The rear wall of a sprayer's electrics hood also anchors the front of the liquid tank. Distances are ahead of the tank's front face, heights above ground.

- It fits between two hood sides, 244 mm apart inside, with their tops at 560 mm.
- Keep the first 44 mm ahead of the tank free above the feet's mounting level, for a float switch and its lead.
- Two tank feet, with M10 bolts 92 mm each side of the centreline and 27 mm ahead. Their undersides are at 357 mm, over a 4 mm pad and 2 mm of shims.
- The welded tank may sit 4 mm off sideways.
- The switch's lead enters the hood 50 mm right of centre at 440 mm, through a grommet for a 22 mm hole.
- Each foot pulls or pushes with up to 500 N.
- Spray and dew outside. 150 a year.

Wall and foot support can be one sheet: 3 mm S235, laser-cut and folded once, then welded between the hood sides and powder coated.

The wall stands 46 mm ahead of the tank, clear of the float switch, and rises to 560 mm. At its foot the sheet turns back towards the tank as a shelf with its top at 351 mm, which leaves the 6 mm for pad and shims.

Both feet together load the shelf with 1,000 N, 19 mm from the wall. That is 19 N m over a 244 x 3 mm section, about 52 MPa, before counting the welds at the shelf's ends.

The bolt holes are slots 19 x 11 mm, lying crosswise, so an M10 bolt can shift 4.5 mm either way. The 22 mm grommet hole is cut in the same pass.

The part in CadQuery (millimetres):

```python
"""Hood back. Its shelf carries the tank's front feet.

y points ahead, with the tank's front face at y = 110; z is the height above ground.
"""

import cadquery as cq

PLATE = 3
BODY_HALF = 125
INSIDE_HALF = BODY_HALF - PLATE
LUG_TOP = 351
HOOD_REAR = 156
HOOD_TOP = 560
SHELF_Y = 114
TANK_FRONT = 110
FOOT_HOLE = 27
FOOT_X = 92
FOOT_SLOT = 19
FLOAT_X = 50
FLOAT_LEAD_Z = 440
GROMMET_HOLE = 22
CLEAR = {4: 4.5, 5: 5.5, 6: 6.6, 10: 11}  # clearance holes, ISO 273
SIDES = (-1, 1)

# The bent sheet; the inside radius is PLATE
part = (
    cq.Workplane("YZ")
    .moveTo(HOOD_REAR, HOOD_TOP)
    .lineTo(HOOD_REAR, LUG_TOP + PLATE)
    .tangentArcPoint((-PLATE, -PLATE))
    .lineTo(SHELF_Y, LUG_TOP)
    .lineTo(SHELF_Y, LUG_TOP - PLATE)
    .lineTo(HOOD_REAR - PLATE, LUG_TOP - PLATE)
    .tangentArcPoint((2 * PLATE, 2 * PLATE))
    .lineTo(HOOD_REAR + PLATE, HOOD_TOP)
    .close()
    .extrude(INSIDE_HALF, both=True)
)

# Slots for the bolts of the tank's feet
foot_slots = (
    cq.Workplane("XY", origin=(0, 0, LUG_TOP))
    .pushPoints([(side * FOOT_X, TANK_FRONT + FOOT_HOLE) for side in SIDES])
    .slot2D(FOOT_SLOT, CLEAR[10])
    .extrude(-PLATE)
)

# Grommet hole for the float's lead
grommet_hole = (
    cq.Workplane("XZ", origin=(FLOAT_X, HOOD_REAR, FLOAT_LEAD_Z))
    .circle(GROMMET_HOLE / 2)
    .extrude(-PLATE)
)

result = part.cut(foot_slots).cut(grommet_hole)
```
